A regulator's screw terminal needs a metal piece that takes the current from a wire's lug down to the circuit board. Heights are from the board's top, sideways distances from the screw axis.

- An M3 screw at 0.5 N m passes through it into a nut that lies flush in the insulating deck below.
- The deck's top is at 10.6 mm; it is 3.6 mm thick. Two slots go through it, 3.3 x 1.1 mm, centred 4.1 mm to either side, their long sides along the terminal row. A groove 3.3 mm wide and 2.55 mm deep joins them.
- The bay between the insulating barriers is 6.5 mm wide.
- The board has a 1.8 mm plated hole under one slot and is 1.6 mm thick.
- 4 A continuous. The wire may be pulled sideways with 40 N.
- It must stay in the deck before it meets the board.
- 260,000 a year, in damp air at up to 70 °C.

At 260,000 a year this is work for a progressive die: 0.8 mm brass, tinned so that it solders and resists damp. A thread cut in it would have only 1.6 turns, so the hole is a plain 3.2 mm and the nut does the holding.

The plate is 5.8 x 6 mm and nearly fills the bay. From its two sides a leg and a tang, each 3 mm wide, bend down through the slots with an inside radius of one thickness. Being 8.2 mm apart, they resist the screw's torque with 500 / 8.2 = 61 N each.

The tang's end is spread to 4.5 mm under the deck. The slot is 3.3 mm long, so the contact cannot lift out.

The leg's shoulder stands on the board, and a pin of 1.3 x 0.8 mm goes on through the hole. It carries 4 / 1.04 = 3.8 A/mm².

The model, in CadQuery:

```python
"""Terminal contact."""

import cadquery as cq

TAIL = 3
DECK_Z, DECK_T = 10.6, 3.6
CONTACT_T, CONTACT_W, CONTACT_L, BEND_R = 0.8, 6, 5.8, 0.8
SCREW_HOLE = 3.2
STAKE_W, STAKE_H = 4.5, 0.8  # the tang's end, spread under the deck
LEG_W = 3
PIN_W = 1.3
LEG_X = -(CONTACT_L / 2 + BEND_R + CONTACT_T / 2)
ON = (True, True, False)

BEND_X, BEND_Z = CONTACT_L / 2, DECK_Z - BEND_R
INNER_X = BEND_X + BEND_R
OUTER_X = INNER_X + CONTACT_T
TOP_Z = DECK_Z + CONTACT_T

# The bent strip: long leg on -x, short tang on +x
strip = (
    cq.Workplane("XZ")
    .moveTo(-OUTER_X, 0)
    .lineTo(-OUTER_X, BEND_Z)
    .tangentArcPoint((-BEND_X, TOP_Z), relative=False)
    .lineTo(BEND_X, TOP_Z)
    .tangentArcPoint((OUTER_X, BEND_Z), relative=False)
    .lineTo(OUTER_X, DECK_Z - DECK_T)
    .lineTo(INNER_X, DECK_Z - DECK_T)
    .lineTo(INNER_X, BEND_Z)
    .tangentArcPoint((BEND_X, DECK_Z), relative=False)
    .lineTo(-BEND_X, DECK_Z)
    .tangentArcPoint((-INNER_X, BEND_Z), relative=False)
    .lineTo(-INNER_X, 0)
    .close()
    .extrude(LEG_W / 2, both=True)
)

plate = cq.Workplane("XY", origin=(0, 0, DECK_Z)).box(CONTACT_L, CONTACT_W, CONTACT_T, centered=ON)
pin = cq.Workplane("XY", origin=(LEG_X, 0, -TAIL)).box(CONTACT_T, PIN_W, TAIL, centered=ON)
stake = cq.Workplane("XY", origin=(-LEG_X, 0, DECK_Z - DECK_T - STAKE_H)).box(
    CONTACT_T, STAKE_W, STAKE_H, centered=ON
)

contact = (
    strip.union(plate)
    .union(pin)
    .union(stake)
    .faces(">Z")
    .workplane(origin=(0, 0, 0))
    .hole(SCREW_HOLE)
)

result = contact
```
